- Purpose: carries the lowest hinge of a lifting linkage, one block at each corner.
- Below: a flat 10 mm steel base. The hinge axis lies 76.5 above it, level and crosswise.
- Hinge: a 20 mm pin that stays still in the block. A forked link straddles the block, with 20.4 between the thrust flanges of its bushes.
- The link swings from 25 to 51 degrees above level, toward the rear. Its cross web passes 25 from the hinge axis.
- Floor space on the base, centred under the hinge: 88 lengthwise, 34 crosswise.
- Load at the pin: 6.1 kN lengthwise together with 2.9 kN up or down.
- All four hinges must stay in line, and the lengthwise force must not shift the block.
- 8,000 a year, indoors.

The lengthwise force at the top of a tall, narrow block decides its shape. The neck widens from 24 mm at the hinge to 38 mm at the foot and is 18 mm thick. Where it meets the foot, 6,100 x 64/(18 x 38²/6) gives about 90 MPa, which ductile iron bears.

Sand casting suits this tapered form at 8,000 a year. Only the base, the eye's faces, the screw seats and the holes are machined. Sharp inner corners where the neck's two broad sides meet the foot would invite cracks both in casting and under load, at the very section that sees the 90 MPa, so both have a 3 mm radius.

- **Eye:** 32 mm across and milled to 20 mm, which leaves 0.2 mm a side in the fork and 9 mm to the link's web.
- **Foot:** 84 x 30 mm, with two M8 screws 62 mm apart against tipping.
- **Dowels:** two 8 mm dowels, 28 mm apart, take the thrust and set the direction. At 6.1 kN they see about 61 MPa in shear, so the screws need not locate anything.

The model, in CadQuery:

```python
"""Pivot block."""

import math
import cadquery as cq

CLEAR = {3: 3.4, 4: 4.5, 5: 5.5, 6: 6.6, 8: 9}  # ISO 273 clearance holes
LEAD = 0.5
BIG_DOWEL_EASY = 8.02
FLOOR_TOP = 30
FLOOR_SEAT = FLOOR_TOP - 0.5  # the floor plate under the base is faced after welding; these heights and KNEE_Z count from the ground
KNEE_Z = 152
LINK_RISE = 36
PIN_D = 20
EYE_R = 16
EYE_W = 20
STOCK = 1.5
BASE_T = 10
BASE_TOP = FLOOR_SEAT + BASE_T
BLOCK_H, BLOCK_HOLES, FOOT_T, SPOT_D = KNEE_Z - LINK_RISE - BASE_TOP, 31, 11, 15
BLOCK_DOWEL_X, BLOCK_DOWEL_IN = 14, 10  # two dowels under each block clock it and take its link's thrust
NECK_ROOT_R = 3  # where the neck's broad sides meet the foot
DRAFT = 1.5
SIDES = (1, -1)


def outline(points):
    """A sketch through corners (u, v) or (u, v, radius)."""
    corners = [p[:2] for p in points]
    sketch = cq.Sketch().polygon(corners + corners[:1])
    for u, v, radius in (p for p in points if len(p) == 3):
        sketch = sketch.reset().vertices(cq.selectors.NearestToPointSelector((u, v, 0))).fillet(radius)
    return sketch.reset()


def symmetric(points):
    return outline(points + [(-p[0], *p[1:]) for p in reversed(points)])


def block_casting():
    """The casting narrows both ways from its parting at y = 0."""
    side = symmetric([(41, -2), (41, FOOT_T + STOCK, 2), (19, FOOT_T + STOCK, 4), (12, BLOCK_H)])
    root = FOOT_T + 1.6  # just under the foot's drafted top, so that the radius runs out into it
    end = symmetric([(20, -9), (20, root), (9, root, NECK_ROOT_R), (9, BLOCK_H + 9)])
    foot = symmetric([(42, -2.5, 2), (42, FOOT_T + 2, 2)])

    eye_l = EYE_W / 2 + STOCK
    eye = cq.Solid.makeCone(
        EYE_R,
        EYE_R - eye_l * math.tan(math.radians(DRAFT)),
        eye_l,
        cq.Vector(0, 0, BLOCK_H),
        cq.Vector(0, -1, 0),
    )
    neck = cq.Workplane("XZ").placeSketch(side).extrude(13, taper=DRAFT)
    neck = neck.intersect(cq.Workplane("YZ").workplane(offset=-50).placeSketch(end).extrude(100))
    half = neck.union(cq.Workplane("XZ").placeSketch(foot).extrude(15, taper=DRAFT)).union(cq.Workplane(obj=eye))
    return half.mirror("XZ", union=True)


holes = [(s * BLOCK_HOLES, 0) for s in SIDES]
part = block_casting()

# machined faces: the seat and the eye's sides
part = part.cut(cq.Workplane("XY").box(100, 40, 5).translate((0, 0, -2.5)))
for s in SIDES:
    part = part.cut(cq.Workplane("XY").box(40, 20 - EYE_W / 2, 60).translate((0, s * (20 + EYE_W / 2) / 2, 70)))

# screw holes and their spot faces
part = part.cut(cq.Workplane("XY").pushPoints(holes).circle(CLEAR[8] / 2).extrude(20))
part = part.cut(cq.Workplane("XY").workplane(offset=FOOT_T).pushPoints(holes).circle(SPOT_D / 2).extrude(30 - FOOT_T))

# pin bore, with a lead-in at both ends
pin_r, half_w = PIN_D / 2, EYE_W / 2
pin_bore = (
    cq.Workplane("XY", origin=(0, 0, BLOCK_H))
    .polyline([
        (0, -half_w),
        (pin_r + LEAD, -half_w),
        (pin_r, -half_w + LEAD),
        (pin_r, half_w - LEAD),
        (pin_r + LEAD, half_w),
        (0, half_w),
    ])
    .close()
    .revolve(360, (0, 0, 0), (0, 1, 0))
)
part = part.cut(pin_bore)

# dowel holes
r, deep = BIG_DOWEL_EASY / 2, BLOCK_DOWEL_IN + 1.5
hole = (
    cq.Workplane("XZ")
    .polyline([(0, 0), (r + LEAD, 0), (r, LEAD), (r, deep), (3.9, deep), (3.9, deep + 1.2), (0, deep + 2.6)])
    .close()
    .revolve(360, (0, 0, 0), (0, 1, 0))
)
for s in SIDES:
    part = part.cut(hole.translate((s * BLOCK_DOWEL_X, 0, 0)))

result = part
```
